The arm of a hold-down clamp is built from two mirrored halves that meet at the mid-plane and are joined into one. Please design the left half. The datum is the arm's pivot B, with distances forward and up.

At B, and at a second pivot C 23.6 mm forward and 8 mm up, the finished arm holds a 10 mm bush, 12 mm long. Forks with 12.5 mm between their walls straddle it from B to 32 mm forward. A stop lands on its top edge, 8 mm above B, from 35 to 39 mm forward. Ahead of C, nothing may rise above that edge more than 11 mm from C.

An upright M8 bolt must slide and clamp anywhere from 52 to 82 mm forward. It pushes up with 2 kN at 71.5 mm, and with the same moment about B further out. Spatter and coolant are present. 2,000 a year.

Two sheets can make the slot by bending, so nothing has to be milled. Each half is 6 mm S355MC, laser cut and formed in one die. This cold-forming grade bends to a radius of half its thickness, 3 mm, and the tightest bend here is 4.2 mm inside. The pair fills 12 mm of the 12.5 mm in the forks.

Ahead of the forks the half steps out 4.2 mm, which gives an 8.4 mm slot for the M8 bolt. At the nose it curls back to the middle, with a 0.4 mm root gap for the weld to its mate. The closed nose ties the two sides together.

The arm is 16 mm deep, and C sits in a hump of 8 mm radius on its top edge. The hump's front fillet ends 10.2 mm ahead of C, so the stop lands on flat metal. With the bolt 82 mm out the force is 1,744 N. At the fillet's end the moment is then 1,744 x 48.2 = 84 N m, and a section 12 mm by 16 mm sees 164 MPa. Both bush holes are reamed after welding, so that the halves line up.

The part in FreeCAD (millimetres):

```python
"""Arm left, drawn with x rearward, y up and z to the left from the mid-plane; the brief's datum B is at (30, 46)."""

import math
import FreeCAD as App
import Part
from FreeCAD import Vector

PIVOT_B = (30, 46)  # arm on base
PIVOT_C = (6.4, 54)  # link on arm
ARM_T = 6
RUN_ON = 12  # how far the form of a die runs on past its plate
BUSH_D = 10
LEAD_IN = 0.3
SEAM = 0.4  # the weld's root gap at the arm's nose
ARM_H, ARM_TIP = 16, -65
ARM_TOP, ARM_UNDER = PIVOT_B[1] + ARM_H / 2, PIVOT_B[1] - ARM_H / 2
ARM_JOGGLE = (-11.5, -19)
SLOT_W = 8.4
HUMP_R, HUMP_FILLETS = 8, (2.5, 8)  # front and rear


def outline(corners):
    """A closed outline from (point, r) corners, each rounded to its radius r."""
    edges, ends = [], []
    for i, (p, r) in enumerate(corners):
        if not r:
            ends.append((p, p))
            edges.append(None)
            continue
        a = (corners[i - 1][0] - p).normalize()
        b = (corners[(i + 1) % len(corners)][0] - p).normalize()
        half = a.getAngle(b) / 2
        reach = r / math.tan(half)
        middle = p + (a + b).normalize() * (r / math.sin(half) - r)
        start, end = p + a * reach, p + b * reach
        ends.append((start, end))
        edges.append(Part.Arc(start, middle, end).toShape())
    path = []
    for i, arc in enumerate(edges):
        if arc:
            path.append(arc)
        path.append(Part.LineSegment(ends[i][1], ends[(i + 1) % len(ends)][0]).toShape())
    return Part.Face(Part.Wire(path))


def strip(points, thickness, radius):
    """The section of a bent sheet in an XZ plane: points follow one face, and the metal lies to their left."""
    ways = [(q - p).normalize() for p, q in zip(points, points[1:])]
    face, back = [], []
    for p, before, after in zip(points, ways[:1] + ways, ways + ways[-1:]):
        turn = -before.cross(after).y
        q = p + Vector(0, -1, 0).cross(before + after) * (thickness / (1 + before.dot(after)))
        if abs(turn) < 1e-9:
            radii = (0, 0)
        elif turn > 0:
            radii = (radius + thickness, radius)
        else:
            radii = (radius, radius + thickness)
        face.append((p, radii[0]))
        back.append((q, radii[1]))
    return outline(face + back[::-1])


def eye(place, d, inner, outer):
    """A pivot hole through a plate, with a lead-in at its outer mouth."""
    mouth = d + 2 * LEAD_IN + 1
    shoulder = outer - LEAD_IN
    bore = Part.makeCylinder(d / 2, shoulder - inner, Vector(place[0], place[1], inner))
    lead = Part.makeCone(d / 2, mouth / 2, LEAD_IN + 0.5, Vector(place[0], place[1], shoulder))
    return bore.fuse(lead)


def arm_form():
    """Sheet that steps out to the side of the slot and curls back to the middle at the nose."""
    nose, side = ARM_TIP + ARM_T, SLOT_W / 2
    path = [(nose, -RUN_ON), (nose, side), (ARM_JOGGLE[1], side), (ARM_JOGGLE[0], 0), (PIVOT_B[0] + ARM_H / 2 + RUN_ON, 0)]
    reach = ARM_H + RUN_ON
    section = strip([Vector(x, PIVOT_B[1] - reach, z) for x, z in path], ARM_T, side)
    return section.extrude(Vector(0, 2 * reach, 0))


def arm_outline(tip=ARM_TIP - 1):
    hump = Vector(PIVOT_C[0], PIVOT_C[1], 0)
    fillets = []
    for side, radius in zip((-1, 1), HUMP_FILLETS):
        # the hump's centre lies on the arm's top edge
        centre = hump + Vector(side * math.sqrt((HUMP_R + radius) ** 2 - radius ** 2), radius, 0)
        on_top = centre - Vector(0, radius, 0)
        on_hump = hump + (centre - hump) * (HUMP_R / (HUMP_R + radius))
        middle = centre + (on_top + on_hump - centre * 2).normalize() * radius
        fillets.append((on_top, middle, on_hump))
    front, rear = fillets

    under_tip, top_tip = Vector(tip, ARM_UNDER, 0), Vector(tip, ARM_TOP, 0)
    under_eye, top_eye = Vector(PIVOT_B[0], ARM_UNDER, 0), Vector(PIVOT_B[0], ARM_TOP, 0)
    curves = [
        Part.LineSegment(under_tip, under_eye),
        Part.Arc(under_eye, Vector(PIVOT_B[0] + ARM_H / 2, PIVOT_B[1], 0), top_eye),
        Part.LineSegment(top_eye, rear[0]),
        Part.Arc(*rear),
        Part.Arc(rear[2], hump + Vector(0, HUMP_R, 0), front[2]),
        Part.Arc(*front[::-1]),
        Part.LineSegment(front[0], top_tip),
        Part.LineSegment(top_tip, under_tip),
    ]
    return Part.Face(Part.Wire([c.toShape() for c in curves]))


arm = arm_form().common(arm_outline().extrude(Vector(0, 0, RUN_ON)))
arm = arm.cut(Part.makeBox(ARM_H, 2 * ARM_H, SEAM, Vector(ARM_TIP - ARM_H / 2, PIVOT_B[1] - ARM_H, -SEAM / 2)))
for place in (PIVOT_B, PIVOT_C):
    arm = arm.cut(eye(place, BUSH_D, -ARM_T, ARM_T))

result = arm.removeSplitter()
Part.show(result)
```
